- Fixed front anchor of a trailer's leaf spring, under a side rail.
- The rail is steel box tube, 40 mm wide, with a flat underside (the datum).
- The spring's eye is 45 mm wide and needs 1 mm of side play. Its centre is 79 mm below the rail.
- A 14 mm shouldered bolt passes through. The neck under its head is knurled to 14.33 mm and must grip, so that the bolt cannot turn.
- Loads at the eye with a full trailer: 9,800 N upward at 3 g; 3,500 N fore and aft in braking; 1,630 N sideways in cornering at 0.5 g.
- Road spray and salt.
- 600 a year.

Sideways load decides the thickness. If one leg takes all 1,630 N, 71 mm below its root, a leg 60 x 8 mm sees about 180 MPa, under the 235 MPa yield of S235. At 6 mm it would be about 320 MPa. The other loads are small beside this: 9,800 N on two bolt holes is 43 MPa of bearing.

So the hanger is a U of 60 x 8 mm flat bar, bent with a 12 mm inside radius and welded by its back under the rail. The legs stand 46 mm apart, the eye plus its play. The rail's edges lie over the bends, where a gap opens for the weld.

The holes are drilled through both legs at 14.25 mm after bending, so they line up, and the knurl bites in one of them. They are masked when the frame is coated.

CAD program (CadQuery, mm):

```python
"""Front hanger."""

import cadquery as cq

HEAVY = 8
RAIL_H = 80
TOP = 500
UNDER = TOP - RAIL_H
AXLE_Z = 325
AXLE_D = 60
LEAF_W = 45
EYE_RISE = 58
EYE_PLAY = 1
EYE_HOLE = 14.25
EYE_STACK = LEAF_W + EYE_PLAY + 2 * HEAVY
SEAT_Z = AXLE_Z - AXLE_D / 2 - 12
EYE_Z = SEAT_Z + EYE_RISE

HANGER_W, HANGER_DROP = 60, UNDER - EYE_Z
HANGER_H = HANGER_DROP + 22
HANGER_BEND = 2 * HEAVY


def arch(width, height, radius):
    """Block standing on the hanger's lower end, its two top edges rounded."""
    return (
        cq.Workplane("XY", origin=(0, 0, -HANGER_H))
        .box(HANGER_W, width, height, centered=(True, True, False))
        .edges("|X and >Z")
        .fillet(radius)
    )


outside = arch(EYE_STACK, HANGER_H, HANGER_BEND + HEAVY / 2)
inside = arch(EYE_STACK - 2 * HEAVY, HANGER_H - HEAVY, HANGER_BEND - HEAVY / 2)
eye = cq.Workplane("XZ", origin=(0, 0, -HANGER_DROP)).circle(EYE_HOLE / 2).extrude(50, both=True)

result = outside.cut(inside).cut(eye)
```
